- Job: close the underside of a 10 kg indoor robot, keep field debris out of its drive and let the motors cool.
- Datum: robot's centre, x forward, y left, heights from the floor.
- It lies against the frame's underside at height 12 mm. The frame is 344 × 160 mm, with M4 threads at (±160, ±50).
- A battery holder stands on it, with M3 threads at (125, ±64). The battery weighs 0.57 kg.
- Four motors of 36 mm diameter lie across the robot at x = ±19 and ±61. Their undersides are 1 mm above the plate.
- The floor is soft foam tile. The plate may scrape over a fallen game piece or a tile's edge.
- Students want to see the wiring without taking it off.
- Quantity: one a year.

The plate has to be thin, tough and see-through. Clear polycarbonate of 2 mm fits: it bends under a knock where acrylic would crack. It leaves 10 mm to the floor.

It is cut on a CNC router, with a 3 mm cutter that passes the smallest holes. A laser won't do: it chars polycarbonate of this thickness, can set it alight and gives off harmful fumes. The outline follows the frame, 344 × 160 with 4 mm corners. Four 4.5 mm holes take the frame's screws and two 3.4 mm holes the battery holder's.

Seven slots, 70 × 6 mm at 20 mm pitch, let air in. They cover x from −63 to 63, under the row of motors, and run across the robot along the motors' length. The plate hangs from its two ends, so what keeps it from sagging is the 45 mm of uncut sheet along each side, past the slots' ends. A knock from below presses it against the frame's side plates, and then the 14 mm strips between the slots carry the load across to both sides.

CAD program (build123d, mm):

```python
"""Belly plate. Its underside is z = 0, which is 10 above the floor; x and y are the robot's."""

from functools import cache
from build123d import *

CLEAR = {3: 3.4, 4: 4.5}  # clearance holes for M3 and M4
PLATE = 3
INNER_Y = 77  # from the centre to the frame's side plates, which are PLATE thick
END_POST_X = 160
MID_POST_X = 37
MEMBER_HOLE = 12
MEMBER_NUT_Y = 50
END_X = END_POST_X + MEMBER_HOLE
BELLY = 2
TRAY_SCREW_X = 125
TRAY_SCREW_Y = 64
MEMBER_SCREWS = [(x, s * MEMBER_NUT_Y) for x in (END_POST_X, -END_POST_X, MID_POST_X) for s in (-1, 1)]
BELLY_SCREWS = MEMBER_SCREWS[:4]
TRAY_SCREWS = [(TRAY_SCREW_X, s * TRAY_SCREW_Y) for s in (-1, 1)]


def holes(points, d):
    with Locations(*points):
        Circle(d / 2, mode=Mode.SUBTRACT)


@cache
def make_belly_plate():
    with BuildPart() as belly:
        with BuildSketch():
            RectangleRounded(2 * END_X, 2 * (INNER_Y + PLATE), 4)
            holes(BELLY_SCREWS, CLEAR[4])
            holes(TRAY_SCREWS, CLEAR[3])
            with GridLocations(20, 1, 7, 1):
                SlotOverall(70, 6, rotation=90, mode=Mode.SUBTRACT)  # air for the motors
        extrude(amount=BELLY)
    return belly.part


result = make_belly_plate()
```
